At the foot of each lifting rod, a scraper blade pivots on a pin so that it can follow a cross slope. The blade's steel plate must not rub on the rod, and we want a bearing piece between them.

About the pin's axis: the journal is 12 mm in diameter; the gap between plate and rod is 2.0 mm; the plate is 40 mm wide; the rod's flat is 19 mm wide and ends 20 mm below the axis. The blade turns up to 14 degrees each way, slowly and often.

Concrete pushes the blade's lower edge back with up to 400 N, 92 mm below the pin, which presses the lower half of the joint together. Slurry is always present, and nobody will grease it. Quantity: 300 a year.

Push at the blade's edge tips the plate against the rod with 400 x 0.092 = 37 N m. The wider the piece, the smaller the force that balances this. I make it 40 mm across, the full width of the plate, so it bears about 16 mm below the pin with some 2.3 kN. On a strip of about 19 x 7 mm that is under 20 MPa.

Phosphor bronze takes that at slow speed without grease, and doesn't rust. A polymer disc would be cheaper, but grit would bed into it and it would creep at the loaded edge.

It is turned from bar, 1.95 mm thick, which leaves 0.05 mm to turn freely in the gap. The 12.2 mm bore passes over the journal without carrying load. Its outer edges are broken by 0.3 mm.

CAD program (FreeCAD, mm):

```python
"""Thrust washer."""

import FreeCAD as App
import Part
from FreeCAD import Vector

HEAVY = 8
ARM_PIN = 12
POLE_X = -382
TONGUE = 16
BLADE_BACK = -349
CHANNEL_DEEP = 17
HANGER_WIDE = 40
CHANNEL_X = BLADE_BACK - CHANNEL_DEEP
HANGER_X = CHANNEL_X + 2  # the face of the blade's steel plate that looks away from the rod


def ring(bore, outside, long, edge=0.0):
    """A ring with broken outer edges."""
    body = Part.makeCylinder(outside / 2, long)
    if edge:
        rims = [e for e in body.Edges if isinstance(e.Curve, Part.Circle)]
        body = body.makeChamfer(edge, rims)
    return body.cut(Part.makeCylinder(bore / 2, long + 2, Vector(0, 0, -1)))


bore = ARM_PIN + 0.2
outside = HANGER_WIDE
long = HANGER_X - HEAVY - POLE_X - TONGUE / 2 - 0.05

sleeve = ring(bore, outside, long, 0.3)

result = sleeve
Part.show(result)
```
